Design the lift-out dust bin of a robot vacuum; it needs 350 ml ahead of its filter. Datum: body centre, on the floor; the front is -y. It hangs in a well of 166 x 74 mm centred on y -22, narrowing 1 degree a side, whose deck is at z 56.5. At x ±82, y -22 a scoop of 17 mm radius sinks from the deck to z 43. A rear channel, 62 mm wide with its floor at z 44.7, runs to y 90; a 50 mm hole in that floor, centred on y 60, opens to the fan. The pocket is free down to z 16.5. Below that a funnel, centred on y -39.4, leads to a floor slot of 61 x 8.8 mm at z 11.6. The robot crosses 2 mm joints. Air, 2 l/s, leaves downward at y 60 into a 32 mm inlet; the foam ring round it, 34 to 46 mm across, must be pressed to z 43.7. A filter cassette, 160.8 mm wide, narrowing to 159.3 at its foot, 42.3 high, and 2.6 thick at its foot to 3.5 at its top, needs 0.2 mm of squeeze. The cover adds 1.4 mm under lid ribs at z 62.2, and hooks under an edge at x ±85, y -22, z 52. We build 200,000 a year.

PP suits a bin that is dropped, washed and clipped shut; walls of 1.4 mm keep it light. The body is 164 x 72 mm and drafted like the well, so about 1 mm stays free all the way down. A hollow rim, 3 mm wide, rests on the deck, and reaches down to z 52 at both sides for the cover's hooks.

The nozzle is part of the bin, so dirt crosses no joint on its way in. It is 60 x 7.8 mm outside, about 0.5 mm clear in the slot, and ends 4.5 mm above the floor. Its 290 mm² gives 7 m/s. Inside it rises to z 36, so dust that settles below its mouth, some 160 ml, stays in.

Ribs on both side walls form a groove that opens upward by 0.6 degrees a face: the cassette wedges tight only when home. That leaves about 390 ml ahead of it. A narrow bead, 40 mm across, presses the foam by 0.8 mm.

The part in CadQuery (millimetres):

```python
"""Dust bin."""

import math
import cadquery as cq

RIB = 1.2
ROOT_R = 0.5  # inside corner round the bin's floor
DRAFT = 1.0
FINE_DRAFT = 0.6
DECK = 56.5  # the deck that the rim rests on


def paired(*places):
    """Each place and its twin on the right-hand side."""
    return [(side * x, y) for x, y in places for side in (1, -1)]


FAN_Y = 60
SCROLL_TOP = 41.5
FAN = (0, FAN_Y)
INLET_D = 32
SEAL_D, SEAL_T, SEAL_SQUEEZE = (34, 46), 3, 0.8  # soft polyurethane foam, 4 kPa at this squeeze: it lifts the bin with 0.5 N
BIN_W, BIN_Y, BIN_Z, BIN_WALL, BIN_RIM = 164, (-58, 14), (16.8, 60.7), 1.4, 3
DUCT_W, DUCT_Y, DUCT_Z = 60, 89, 45.5
HOOK_W = 16
HOOK_Z = 52
SCOOPS = paired((BIN_W / 2, -22))
FILTER_T = 1.6
FELT_T = 1
FELT_SQUEEZE = 0.2
FILTER_BACK = 5.2  # foot of the seat that the filter's felt is pressed on
FILTER_FRONT = FILTER_BACK - FELT_T + FELT_SQUEEZE - FILTER_T
NOZZLE_W, NOZZLE_Y, NOZZLE_Z, NOZZLE_BOW = 60, (-43.3, -35.5), (4.5, 36), 1.2  # its mouth passes 2 mm joints with 2.5 to spare


def lean(height, angle=DRAFT):
    return abs(height) * math.tan(math.radians(angle))


def prism(shape, grow, z0, z1, draft=DRAFT):
    """The sketch shape(grow) at z0, narrowing toward z1."""
    start = shape(grow).moved(cq.Location((0, 0, z0)))
    end = shape(grow - lean(z1 - z0, draft)).moved(cq.Location((0, 0, z1)))
    return cq.Workplane("XY").placeSketch(start, end).loft(ruled=True)


def oblong(xs, ys, radius=0.0):
    """A rectangle between two x and two y, as a shape for prism."""
    def shape(grow):
        face = cq.Sketch().rect(abs(xs[1] - xs[0]) + 2 * grow, abs(ys[1] - ys[0]) + 2 * grow)
        if radius:
            face = face.vertices().fillet(radius + grow)
        return face.moved(cq.Location((sum(xs) / 2, sum(ys) / 2, 0)))
    return shape


def block(xs, ys, z0, z1):
    return prism(oblong(xs, ys), 0, z0, z1, FINE_DRAFT)


def both(half):
    return -half, half


def nozzle(grow):
    """Section of the suction nozzle: straight behind, bowed in front."""
    x, (front, rear) = NOZZLE_W / 2 + grow, NOZZLE_Y
    end = front + NOZZLE_BOW - grow
    wire = (
        cq.Workplane("XY")
        .moveTo(x, end)
        .lineTo(x, rear + grow)
        .lineTo(-x, rear + grow)
        .lineTo(-x, end)
        .threePointArc((0, front - grow), (x, end))
        .close()
        .val()
    )
    return cq.Sketch().face(wire).vertices().fillet(2.5 + grow)


bin_body = oblong(both(BIN_W / 2), BIN_Y, 6)
bin_duct = oblong(both(DUCT_W / 2), (BIN_Y[1] - 40, DUCT_Y), 24)


def bin_outline(grow, z0, z1):
    return prism(bin_body, grow, z0, z1).union(prism(bin_duct, grow, z0, z1))


BIN_EDGE = BIN_W / 2 + BIN_RIM

(bottom, top), rim = BIN_Z, BIN_Z[1] - BIN_WALL

bin_room = (
    prism(bin_body, -BIN_WALL, top, bottom + BIN_WALL)
    .faces("<Z").edges().fillet(ROOT_R)
    .union(prism(bin_duct, -BIN_WALL, top, DUCT_Z + BIN_WALL))
)

box = (
    bin_outline(BIN_RIM, top, DECK)
    .cut(bin_outline(BIN_RIM - RIB, DECK, rim))
    .union(prism(bin_body, 0, top, bottom))
    .union(prism(bin_duct, 0, top, DUCT_Z))
    .cut(bin_room)
)

# The nozzle reaches down to 4.5 above the floor, and rises inside so that dust can't fall back
box = (
    box
    .union(prism(nozzle, 0.1, bottom + 0.5, NOZZLE_Z[0], FINE_DRAFT))
    .union(prism(nozzle, 0.1, bottom + 0.5, NOZZLE_Z[1], FINE_DRAFT))
    .cut(prism(nozzle, -1.15, NOZZLE_Z[0], NOZZLE_Z[1], FINE_DRAFT))
)

box = box.cut(cq.Workplane("XY", origin=(*FAN, DUCT_Z)).circle(INLET_D / 2).extrude(BIN_WALL))
bead, tip = sum(SEAL_D) / 4, SCROLL_TOP + SEAL_T - SEAL_SQUEEZE  # bears on the fan's foam ring
box = box.union(
    cq.Workplane("XZ", origin=(*FAN, 0))
    .polyline([(bead - 0.6, DUCT_Z), (bead - 0.4, tip), (bead + 0.4, tip), (bead + 0.6, DUCT_Z)])
    .close()
    .revolve(360, (0, 0), (0, 1))
)

# The filter is wedged between two ribs on each side, with its felt on the rear ones and on a sill
wall = BIN_W / 2 - BIN_WALL
for side in (1, -1):
    for ys in ((FILTER_FRONT - 1.8, FILTER_FRONT), (FILTER_BACK, FILTER_BACK + 1.8)):
        box = box.union(block((side * (wall - 3.5), side * (wall + 0.55)), ys, bottom + 1, top - 3))
box = box.union(block(both(wall - 2), (FILTER_BACK, FILTER_BACK + RIB), bottom + 1, bottom + 4))

# The rim reaches down into each scoop, for the cover's hooks
tab = block(both(RIB / 2 - 0.05), both(HOOK_W / 2), DECK, HOOK_Z)
for x, y in paired((BIN_EDGE - RIB / 2 - 0.04, SCOOPS[0][1])):
    box = box.union(tab.translate((x, y, 0)))

result = box
```
